A slotted photo sensor finds the home position of a robot's turning skirt. Small marks on the skirt must interrupt its beam.

- The skirt is 126 mm in outside diameter. Each mark shares an existing M2 pan-head screw, head 4 mm, placed 7 mm above the skirt's lower rim.
- Measured down from that screw, the sensor's top is at 7 mm and the floor of its slot at 13 mm.
- The slot is 5 mm wide, centred on radius 63.5 mm and open along the direction of travel.
- Two marks sit side by side, their screws 8.8 mm apart. They must not touch.
- There is no load beyond handling. The part is visible and works in a clean room.
- 120 are needed a year.

The beam needs only a thin opaque blade, so a flat piece is enough. I cut it by laser from 1 mm 304, which stays clean without a finish; there is nothing to bend.

Screwed against the skirt, the blade occupies radius 63 to 64. That leaves 2 mm to each side of the slot. It reaches 12 mm below the screw: 5 mm into the sensor and 1 mm above the slot's floor.

The upper part is 5.5 wide, enough to surround the 4 mm screw head, and has a 2.4 hole. Two neighbours keep 3.3 between them. Below 7.5 mm the blade narrows to 2.6, which marks about 2.3 degrees of turn. The upper corners are rounded for handling.

CAD program (FreeCAD, mm):

```python
"""Skirt flag, drawn lying flat: the screw's axis is the origin, +X points down the skirt and +Z away from it."""

import FreeCAD as App
import Part
from FreeCAD import Vector

FLAG_T = 1
SKIRT_FLAG = (5.5, 7.5, 2.6, 12)  # the upper part's width and its end below the screw, the tip's width and its end below the screw
CLEARANCE = {2: 2.4, 2.5: 2.9, 3: 3.4, 4: 4.5, 5: 5.5, 6: 6.6, 8: 9}


def prism(points, z0, z1):
    """An extruded polygon; a third number rounds that corner."""
    corners = [Vector(p[0], p[1], z0) for p in points]
    solid = Part.Face(Part.makePolygon(corners + corners[:1])).extrude(Vector(0, 0, z1 - z0))
    for x, y, r in (p for p in points if len(p) == 3):
        middle = Vector(x, y, (z0 + z1) / 2)
        solid = solid.makeFillet(r, [e for e in solid.Edges if e.CenterOfMass.distanceToPoint(middle) < 1e-4])
    return solid


half, body, tip, length = SKIRT_FLAG[0] / 2, SKIRT_FLAG[1], SKIRT_FLAG[2] / 2, SKIRT_FLAG[3]
plate = prism([(-half, -half, 2.5), (body - 1, -half, 1), (body, -tip), (length, -tip), (length, tip), (body, tip), (body - 1, half, 1), (-half, half, 2.5)], 0, FLAG_T)
plate = plate.cut(Part.makeCylinder(CLEARANCE[2] / 2, FLAG_T))

result = plate
Part.show(result)
```
